- Piston that backs a rolling diaphragm in an underwater thruster. A spring pushes it towards the oil, so that the oil stays slightly above sea pressure.
- The diaphragm is made for a 30 mm piston in a 36 mm bore, and folds in the gap between them.
- Datum: the piston's crown at mid-stroke. The bore's floor is 13 mm behind it, and the spring's seat 21 mm behind it. The oil room's end wall is 4.5 mm ahead of it, and the diaphragm between them is 0.5 mm thick.
- Spring: 18 mm outside, 30 mm free, 1.6 N/mm. About 19 N is wanted at mid-stroke.
- It must be able to move at least 4 mm each way.
- Sea water on the spring side; the fabric rubs on the crown's edge. 240 a year.

The spring sets the crown's thickness. For 19 N it must be squeezed 12 mm, to 18 mm long, and the seat is 21 mm behind the crown. That leaves a 3 mm head.

Around the spring the cup has a skirt, 8 mm long overall. This keeps the diaphragm's fold supported and leaves 5 mm to the floor, more than the 4 asked. Towards the oil, the 4.5 mm to the end wall less the 0.5 mm diaphragm leave just the 4, with nothing to spare. The spring sits in a 19 mm pocket, 5 mm deep, which centres it with 0.5 mm all round.

The outside is 30 mm, as the diaphragm needs. A 1 mm radius on the crown's edge keeps the fabric from being cut, and the skirt's end has a 0.5 mm chamfer. Acetal takes up little water, slides well and can't corrode against the spring. It is turned from rod; a mould isn't worth making for 240 a year.

CAD program (CadQuery, mm):

```python
"""Compensator cup.

The crown, which is the brief's datum, lies at z = -6 and faces +z, towards the oil; the spring's pocket opens towards -z.
"""

import cadquery as cq

lead_in = 0.5
cup_d = 30
cup_l = 8
cup_head = 3
cup_z = -6
spring_d = 18

result = (
    cq.Workplane("XY", origin=(0, 0, cup_z - cup_l))
    .circle(cup_d / 2)
    .extrude(cup_l)
    .faces(">Z")
    .edges()
    .fillet(1)
    .faces("<Z")
    .edges()
    .chamfer(lead_in)
)

# The spring's pocket
pocket = (
    cq.Workplane("XY", origin=(0, 0, cup_z - cup_l))
    .circle((spring_d + 1) / 2)
    .extrude(cup_l - cup_head)
)

result = result.cut(pocket)
```
